An air cylinder swings a robot's arm through this piece, which turns the arm's shaft and holds a second rod parallel to it.

From the shaft's axis, u is right and w up; depth runs back from the piece's front plane, where a sliding carriage may touch.

- Shaft: 25 mm, running through, with a round-ended 6 × 6 × 16 key on its −u side, standing 3.5 mm out of the shaft. No play allowed. The spacer before its bearing starts at depth 33.
- Guide rod: 16 mm, from the front only, at (0, 58), with an M8 thread in its end.
- Crank pin: held by an M8 screw, 115 mm from the shaft at 18.5° above u for a 60° swing, or 94 mm on the same line for about 80°. The cylinder's eye, 20 mm wide, starts at depth 18.
- Cylinder force: 630 N, reversing every few seconds.
- A hole for tying the arm in transport.
- 300 a year.

The cylinder's 630 N on a lever of nearly 115 mm makes 72 N m, reversing each cycle, so a key alone would work loose. I clamp as well. A hub reaches 23 mm behind the plate, up to the spacer. It is slit and drawn shut by an M8 screw, and a cross cut frees its jaws from the plate. If the clamp slipped, the key would press on the aluminium with about 165 MPa, below 6061-T6's yield of some 275 MPa.

The plate is 10 mm thick, milled from 6061, and tapers to a round end past the crank holes. That leaves 8 mm before the cylinder's eye. The guide rod sits 10 mm deep; a 5 mm pad behind it gives its screw a floor. Both crank holes, 8.5 mm, lie on one ray, so moving the pin changes the angle. A third 8.5 mm hole ties the arm.

The part in CadQuery (millimetres):

```python
"""Swing plate."""

from math import acos, atan2, cos, hypot, radians, sin
import cadquery as cq

EDGE = 0.5  # chamfer on edges and lead-in of seats
CLEAR = {3: 3.4, 4: 4.5, 5: 5.5, 6: 6.6, 8: 8.5, 10: 11}
SHAFT_D = 25
ROD_D = 16
ROD_PITCH = 58
PLATE_T = 10
PLATE_LOW, PLATE_HIGH = -20, 78  # the plate's lower and upper edges
PLATE_LEFT, PLATE_SHOULDER, PLATE_TIP, PLATE_TIP_R, PLATE_CORNERS = -27, 62, 102, 25, (3, 21)
CRANK_R, CRANK_LEAD = 115, 18.5  # pin hole for 60 degrees
SHORT_CRANK_R, LOCK_HOLE = 94, (45, 40)  # pin hole for 80 degrees; plain hole for tying the arm in transport
ROD_SOCKET, PAD_T, PAD_R = 10, 5, 13  # the guide rod's socket, and the pad behind the plate that holds it
HUB_L, HUB_LEFT, HUB_RIGHT, HUB_HIGH, HUB_CORNER = 23, -22, 30, 18, 8  # the plate's clamp hub on the shaft
HUB_RELIEF, HUB_SLIT, HUB_SCREW = (16, 18), 3, 21  # the cut that frees its jaws from the pad
KEY_W = 6
KEYWAY_TOP = 16.2
CRANK = (CRANK_R * cos(radians(CRANK_LEAD)), CRANK_R * sin(radians(CRANK_LEAD)))
SHORT_CRANK = (SHORT_CRANK_R * cos(radians(CRANK_LEAD)), SHORT_CRANK_R * sin(radians(CRANK_LEAD)))


def front(y):
    return cq.Workplane("XZ", origin=(0, y, 0))


def block(x, y, z):
    """A box between pairs of coordinates."""
    return cq.Workplane("XY").box(x[1] - x[0], y[1] - y[0], z[1] - z[0], centered=False).translate((x[0], y[0], z[0]))


def tangent(point, centre, radius, hand):
    """Where a line from a point touches a circle; hand is 1 or -1."""
    dx, dy = point[0] - centre[0], point[1] - centre[1]
    angle = atan2(dy, dx) + hand * acos(radius / hypot(dx, dy))
    return centre[0] + radius * cos(angle), centre[1] + radius * sin(angle)


PLATE_CORNER_SUM = PLATE_LEFT + PLATE_LOW + PLATE_CORNERS[1]
HUB_FOOT = [(HUB_LEFT, PLATE_CORNER_SUM - HUB_LEFT), (PLATE_CORNER_SUM - PLATE_LOW, PLATE_LOW), (HUB_RIGHT, PLATE_LOW), (HUB_RIGHT, HUB_HIGH)]
HUB_BACK = PLATE_T + HUB_L
HUB_SCREW_Y = (HUB_RELIEF[1] + HUB_BACK) / 2

middle, (small, large) = ROD_PITCH / 2, PLATE_CORNERS
upper, lower = (tangent((PLATE_SHOULDER, z), (PLATE_TIP, middle), PLATE_TIP_R, hand) for z, hand in ((PLATE_HIGH, -1), (PLATE_LOW, 1)))
shoulder = (HUB_LEFT, HUB_HIGH - HUB_CORNER)
pad_right, pad_left = (tangent(point, (0, ROD_PITCH), PAD_R, hand) for point, hand in ((HUB_FOOT[-1], 1), (shoulder, -1)))

plate = (
    front(0)
    .polyline([upper, (PLATE_SHOULDER, PLATE_HIGH), (PLATE_LEFT + small, PLATE_HIGH), (PLATE_LEFT, PLATE_HIGH - small),
               (PLATE_LEFT, PLATE_LOW + large), (PLATE_LEFT + large, PLATE_LOW), (PLATE_SHOULDER, PLATE_LOW), lower])
    .threePointArc((PLATE_TIP + PLATE_TIP_R, middle), upper)
    .close()
    .extrude(-PLATE_T)
    .faces("<Y").edges().chamfer(EDGE)
)
pad = (
    front(PLATE_T)
    .polyline([pad_left, shoulder, *HUB_FOOT, pad_right])
    .threePointArc((0, ROD_PITCH + PAD_R), pad_left)
    .close()
    .extrude(-PAD_T)
)
hub = (
    front(PLATE_T)
    .polyline([*HUB_FOOT, (HUB_LEFT + HUB_CORNER, HUB_HIGH), shoulder])
    .close()
    .extrude(-HUB_L)
)
plate = plate.union(pad).union(hub)

# H7 bores with their lead-ins, at both ends of the one that goes through
plate = (
    plate.copyWorkplane(front(0))
    .pushPoints([(0, 0)])
    .hole(SHAFT_D, HUB_BACK)
    .edges(cq.selectors.RadiusNthSelector(0)).chamfer(EDGE)
)
plate = (
    plate.copyWorkplane(front(0))
    .pushPoints([(0, ROD_PITCH)])
    .hole(ROD_D, ROD_SOCKET)
    .faces("<Y").edges(cq.selectors.RadiusNthSelector(0)).chamfer(EDGE)
)
plate = (
    plate.copyWorkplane(front(0))
    .pushPoints([CRANK, SHORT_CRANK, LOCK_HOLE, (0, ROD_PITCH)])
    .hole(CLEAR[8], PLATE_T + PAD_T)
)

screw = cq.Workplane("XY", origin=(HUB_SCREW, HUB_SCREW_Y, 0))
plate = (
    plate
    .cut(block((-KEYWAY_TOP, 0), (0, HUB_BACK), (-KEY_W / 2, KEY_W / 2)))
    .cut(screw.circle(CLEAR[8] / 2).extrude(PLATE_LOW))
    .cut(cq.Workplane("XY", origin=(HUB_SCREW, HUB_SCREW_Y, 0)).circle(8 / 2).extrude(HUB_HIGH))
    .cut(block((0, HUB_RIGHT), HUB_RELIEF, (PLATE_LOW, HUB_HIGH)))
    .cut(block((0, HUB_RIGHT), (HUB_RELIEF[0], HUB_BACK), (-HUB_SLIT / 2, HUB_SLIT / 2)))
)

result = plate
```
